Outside wires reach our motor starter unit at a strip of 16 terminals, and the strip's rail needs a stand on the back panel. Take the rail's middle, projected onto the panel, as the datum: x right, y up.

The rail is 19 mm wide and 126 long, upright, with its seat 56 in front of the panel. M4 screws hold it at y ±58.7, put in from the front. The panel has 5.8 mm holes at x 3, y ±40 for M5 screws from behind, with toothed washers on bare metal. These screws must also earth the stand.

The starter's platform begins at y 63.5 and the floor is at y -68.5.

An electrician's screwdriver presses with up to 50 N on terminal screws as far as 13.7 to either side of the rail's middle. Make it for 3,000 units a year.

A channel gives the rail its height from a single sheet: foot, web and seat. It is punched from 1.5 mm DC01, bent twice and painted.

The channel is 126 mm long like the rail, which leaves 0.5 mm to the platform and 5.5 mm to the floor. Its web stands 9 mm left of the rail's middle, so the worst screwdriver push has a lever of 22.7 mm. With the rail spreading the load, that is 50 × 22.7 / (126 × 1.5² / 6) ≈ 24 MPa at the web.

All four screws thread into the bracket itself, so there are no nuts to hold inside the channel. Plain 1.5 mm sheet would give an M5 screw under two threads. Drawn collars add 1.3 mm, which makes 3.5 threads for M5 and 4 for M4. They point into the channel, so foot and seat stay flat outside. The M5 threads are bare metal and carry the earth connection.

The part in build123d (millimetres):

```python
"""Terminal bracket."""

from math import radians, tan
from build123d import *

SHEET = 1.5
COLLAR = 1.3  # height of drawn and tapped collars
SIDES = (1, -1)
STRIP_H = 56
WAYS, WAY_PITCH = 16, 6.9
RAIL_HALF = 63
RAIL_SCREW = WAYS * WAY_PITCH / 2 + 3.5  # the screws' heads are the sections' end stops
STRIP_FIXINGS = [(3, -40), (3, 40)]
CUT = Mode.SUBTRACT
STANDING = (Align.CENTER, Align.CENTER, Align.MIN)


def span(half, middle=0):
    return middle - half, middle + half


def boss(places, d, z, draft=0, mode=Mode.ADD):
    """Round pads of diameter d at z[0]."""
    height = abs(z[1] - z[0])
    radii = [d / 2, d / 2 - height * tan(radians(draft))]
    with Locations(*[(x, y, min(z)) for x, y in places]):
        if draft:
            Cone(*(radii if z[1] > z[0] else radii[::-1]), height, align=STANDING, mode=mode)
        else:
            Cylinder(d / 2, height, align=STANDING, mode=mode)


def holes(places, d, z, draft=0):
    boss(places, d, z, draft, CUT)


def collars(places, d, z):
    """Drawn and tapped collars in a sheet whose faces are z[0] and z[1]; they stand on z[1]."""
    top = z[1] + (COLLAR if z[1] > z[0] else -COLLAR)
    boss(places, d + SHEET, (z[1], top))
    holes(places, d, (z[0], top))


def bent(axis, limits, path, t=SHEET, r=None):
    """Sheet between two limits on an axis, bent along a middle line of points on the other two. A third number is that bend's inside radius."""
    plane = {"x": Plane.YZ.offset(min(limits)), "y": Plane.XZ.offset(-max(limits)), "z": Plane.XY.offset(min(limits))}[axis]
    points = [Vector(p[:2]) for p in path]
    ways = [(b - a).normalized() for a, b in zip(points, points[1:])]
    normals = [Vector(-w.Y, w.X) for w in ways]
    mitres = [normals[0], *[(a + b) / (1 + a.dot(b)) for a, b in zip(normals, normals[1:])], normals[-1]]
    inside = [p[2] if len(p) > 2 else r or t for p in path[1:-1]]
    with BuildSketch(plane) as section:
        with BuildLine():
            for side in SIDES:
                here, *corners, last = [p + m * side * t / 2 for p, m in zip(points, mitres)]
                for corner, radius, a, b in zip(corners, inside, ways, ways[1:]):
                    setback = (radius + t * (side * a.cross(b).Z < 0)) * tan(radians(a.get_angle(b) / 2))
                    Line(here, corner - a * setback)
                    here = TangentArc(corner - a * setback, corner + b * setback, tangent=a) @ 1
                Line(here, last)
            for end in (0, -1):
                Line(points[end] + mitres[end] * t / 2, points[end] - mitres[end] * t / 2)
        make_face()
    extrude(section.sketch, abs(limits[1] - limits[0]), dir=plane.z_dir)


web, toe = -9, 12
with BuildPart() as part:
    bent("y", span(RAIL_HALF), [(toe, SHEET / 2), (web, SHEET / 2), (web, STRIP_H - SHEET / 2), (toe, STRIP_H - SHEET / 2)])
    collars(STRIP_FIXINGS, 5, (0, SHEET))
    collars([(0, s * RAIL_SCREW) for s in SIDES], 4, (STRIP_H, STRIP_H - SHEET))

result = part.part
```
